- Leads room air from a filter in a cabinet's right side panel to the fan on its electrical box, and keeps out the condenser's warm air round about.
- Datum: the box's side wall, and the filter's centre.
- The fan, 92 square, 25 deep, bore 86, sits 26 forward of and 20 above that centre. Four M4 screws at 82.5 x 82.5 go through it into the wall.
- A cable gland's nut, 25.4 over its corners, bears on the wall 52 forward and 53 below.
- The panel carries a foam frame, 155 square outside and 135 inside, whose face lies 73.8 from the wall. The filter's neck is 125 square and reaches in to 57 from the wall.
- Room: a post 83 forward; a panel tab 80 above.
- Flow: 58 m3/h at most.
- Mass is tight; 200 a year.

Any leak would let the fan draw warm air, so the duct is an open box that seals at its rim. It is 150 mm square, which puts the rim on the foam frame all round. Its walls are 76.5 mm deep and press 2.7 mm into the foam when the panel goes on.

The square also takes in the offset fan, with 2 mm to the front wall, and stays clear of post and tab. Through the 125 mm filter opening 58 m3/h makes only 1 m/s.

The floor lies under the fan, whose four screws clamp it to the box, so the duct needs no fixings of its own. It has an 86 mm hole to match the fan's bore. A 26 mm hole lets the gland's nut sit on the box itself.

It carries no load, so 1 mm aluminium does, at about a third of steel's weight. It is laser-cut and folded; the walls run on into the corners and leave thin seams and notches.

The model, in CadQuery:

```python
"""Intake duct. Its floor lies on the box's side at z = 0, under the fan; x runs to the cabinet's front. The walls run on to close the corners."""

import cadquery as cq


def corners(w, h, about=(0, 0)):
    return [(about[0] + i * w / 2, about[1] + j * h / 2) for j in (-1, 1) for i in (-1, 1)]


CLEAR = {3: 3.4, 4: 4.5, 5: 5.5, 6: 6.6, 8: 9}  # clearance holes, ISO 273 medium
BOX_FAN_Y = -243
BOX_FAN_Z = 1595
BOX_FAN_D = 86
BOX_FAN_HOLES = 82.5
FAN_TABS_X, FAN_NUT_HOLE = -26, 26  # from the fan's middle
FAN_LEADS_AT = (BOX_FAN_Y + FAN_TABS_X, 1522)
INTAKE_Y, INTAKE_Z, INTAKE_W, INTAKE_T, INTAKE_DEEP, INTAKE_SEAM = -217, 1575, 150, 1, 76.5, 0.3  # the duct that brings room air from the right side to the fan
LOW = (True, True, False)


def fold(w, deep, t, width):
    """A strip folded down at both ends, with an inside radius of one thickness."""
    base = cq.Workplane("XY", origin=(0, 0, -deep))
    outside = base.box(w, width, deep, centered=LOW).edges("|Y and >Z").fillet(2 * t)
    inside = base.box(w - 2 * t, width, deep - t, centered=LOW).edges("|Y and >Z").fillet(t)
    return outside.cut(inside)


def tray(w, h, deep, t):
    """A sheet with its outer face on z = 0 and four flanges toward -z, notched at the corners."""
    across = fold(w, deep, t, h - 4 * t)
    along = fold(h, deep, t, w - 4 * t).rotate((0, 0, 0), (0, 0, 1), 90)
    return across.union(along)


t, half = INTAKE_T, INTAKE_W / 2
fan, leads = ((INTAKE_Y - y, z - INTAKE_Z) for y, z in ((BOX_FAN_Y, BOX_FAN_Z), FAN_LEADS_AT))

walls = (
    cq.Workplane("XY", origin=(0, 0, -INTAKE_DEEP))
    .polarArray(half - t / 2, 0, 360, 4)
    .box(t, INTAKE_W - 2 * t - INTAKE_SEAM, INTAKE_DEEP - 3 * t, centered=LOW)
)

duct = (
    tray(INTAKE_W, INTAKE_W, INTAKE_DEEP, t)
    .union(walls)
    .copyWorkplane(cq.Workplane("XY"))
    .pushPoints([fan])
    .hole(BOX_FAN_D)
    .pushPoints(corners(BOX_FAN_HOLES, BOX_FAN_HOLES, fan))
    .hole(CLEAR[4])
    .pushPoints([leads])
    .hole(FAN_NUT_HOLE)
)

result = duct
```
